Four uprights carry the upper deck of a mobile robot over its floor plate. Design one upright that serves at all four corners.

The plate's top and the deck's underside are 217 mm apart; plate and deck are 4 and 5 mm thick. The uprights stand at x = ±95 and y = ±146 from the middle. A battery drawer 155 mm wide slides out between the rear pair, so each may reach at most 17 mm toward it.

An electronics shelf hangs between them, against their faces at y = ±131. Its M6 fixings sit 155 mm above the plate. Its height should be adjustable during assembly.

A 100 N push along y on the robot's handhold, 1,071 mm above the plate, tries to lift one pair: about 180 N of pull on each upright. Dry and indoors. Yearly need: 2,000.

At 2,000 a year a standard section beats anything machined. I take a 30 × 30 mm aluminium profile with 8 mm slots, sawn to 217 mm.

Its half width of 15 mm leaves 2.5 mm beside the drawer. The 30 mm ends are broad, square seats for plate and deck, which keeps the frame from racking.

The slots save drilling the sides. A T-slot nut with M6 thread slides in from the end and stays at any height, so the shelf is set level before it is tightened. The slot opening is 8.2 mm wide, between lips 2.2 mm thick.

The profile's core is 6.8 mm, the tapping size for M8. Both ends are tapped 20 mm deep, and one bolt at each end holds plate or deck. A pull of 180 N is light work for that thread. The post is the same at both ends, so it cannot be fitted wrongly.

CAD program (FreeCAD, mm):

```python
"""Post."""

import FreeCAD as App
import Part
from FreeCAD import Vector

UP = Vector(0, 0, 1)
SEAM_Z = 296
FLOOR_Z = 70
FLOOR_T = 4
FLOOR_TOP = FLOOR_Z + FLOOR_T
DECK_T = 5
DECK_Z = SEAM_Z - DECK_T
POST = 30
POST_L = DECK_Z - FLOOR_TOP
POST_SLOT, POST_LIP, POST_ROOM, POST_DEEP, POST_CORE, POST_TAP = 8.2, 2.2, 16.5, 9, 6.8, 20  # slot 8 of the 30 series; its core takes M8


def post_body():
    lip, root = POST / 2 - POST_LIP, POST / 2 - POST_DEEP
    half = [(POST / 2 + 1, POST_SLOT / 2), (lip, POST_SLOT / 2), (lip, POST_ROOM / 2), (lip - 2.5, POST_ROOM / 2), (root, 4)]
    body = Part.makeBox(POST, POST, POST_L, Vector(-POST / 2, -POST / 2, 0))
    corners = [e for e in body.Edges if abs(e.CenterOfMass.z - POST_L / 2) < 0.01]
    body = body.makeFillet(2, corners)
    points = [Vector(x, y, 0) for x, y in half + [(x, -y) for x, y in half[::-1]]]
    slot = Part.Face(Part.makePolygon(points + points[:1])).extrude(UP * POST_L)
    slots = [slot.rotated(Vector(0, 0, 0), UP, 90 * i) for i in range(4)]
    return body.cut(slots).cut(Part.makeCylinder(POST_CORE / 2, POST_L))


post = post_body()
for z in (0, POST_L - POST_TAP):
    post = post.cut(Part.makeCylinder(4, POST_TAP, Vector(0, 0, z)))

result = post.removeSplitter()
Part.show(result)
```
